- Fixed right-hand upright of a two-stage lifting mast; right is as seen from the truck's nose, looking back at the mast.
- Datum: floor level, on the mast's middle plane; "ahead" is toward the truck's nose.
- Two 80 mm rollers, 34 mm wide and 390 mm apart, run inside it. The upper one's centre travels from 465 to 1927 mm high. Each presses fore or aft with up to 14.5 kN.
- A 22 mm plastic pad at each roller's centre slides on the rail's side wall.
- A side plate holds it with M12 screws 26 mm ahead of the middle, at heights 200, 250, 300, 760, 810 and 860 mm. They reach 13 mm in.
- A bracket uses M10 screws on the same line at 1380, 1540 and 1700 mm, reaching 12 mm in.
- Cross plates are welded to it.
- Bending: 6 kN m.
- Behind it, a moving plate passes 58 mm from the middle plane.
- 200 per year.

Rollers that push both ways need two facing tracks, so the rail is a channel. I use mast section of 111 x 50 x 15 mm. Its inside width is 81 mm, which gives the rollers 1 mm of play, and its back edge clears the moving plate by 2.5 mm.

The section modulus is 74.7 cm³, so 6 kN m gives 80 MPa. S355 carries that and welds well to the cross plates.

The channel is sawn to 1930 mm, from 30 to 1960 mm high. The upper roller's line of contact then stays 33 mm inside the end at full lift.

All nine holes are tapped through the 15 mm web. The screws end 2 to 3 mm short of its inner face, so nothing projects into the channel. The pads sweep 11 mm either side of the middle; the M12 holes begin at 20 mm, so the pads run on unbroken steel. The tracks are masked when the rail is painted.

The part in OpenSCAD (millimetres):

```openscad
/* Right outer rail. z is the height above the floor, x = 0 the mast's middle plane with -x ahead, and y = 0 the outer face of the side wall.
MAST_Y and RAIL_BOLT_Y are measured backward along the truck, which is x here. */

$fn = 96;

MAST_Y = 797;
RAIL_W = 111;
RAIL_H = 50;
RAIL_T = 15;
RAIL_BOLT_Y = MAST_Y - 26;
MAST_SHIM_ZS = [250, 810];
MAST_BOLT_ROW = [-50, 0, 50];
MAST_BOLTS = [for (z = MAST_SHIM_ZS, step = MAST_BOLT_ROW) [RAIL_BOLT_Y, z + step]];
OUTER_Z = [30, 1960];
BRACKET_BOLTS = [for (z = [1380, 1540, 1700]) [RAIL_BOLT_Y, z]];
hand = 1;
eps = 0.01;

// Holes from the rail's back, y = 0, into the piece behind it.
module holes(bolts, diameter, depth) {
    for (bolt = bolts)
        translate([hand * (bolt[0] - MAST_Y), -eps, bolt[1]])
            rotate([-90, 0, 0])
                cylinder(d = diameter, h = depth + 2 * eps);
}

// A channel with its back on y = 0, open toward +y.
module rail_section() {
    difference() {
        translate([-RAIL_W / 2, 0])
            square([RAIL_W, RAIL_H]);
        translate([-RAIL_W / 2 + RAIL_T, RAIL_T])
            square([RAIL_W - 2 * RAIL_T, RAIL_H - RAIL_T + eps]);
    }
}

difference() {
    translate([0, 0, OUTER_Z[0]])
        linear_extrude(height = OUTER_Z[1] - OUTER_Z[0])
            rail_section();
    holes(MAST_BOLTS, 12, RAIL_T);
    holes(BRACKET_BOLTS, 10, RAIL_T);
}
```
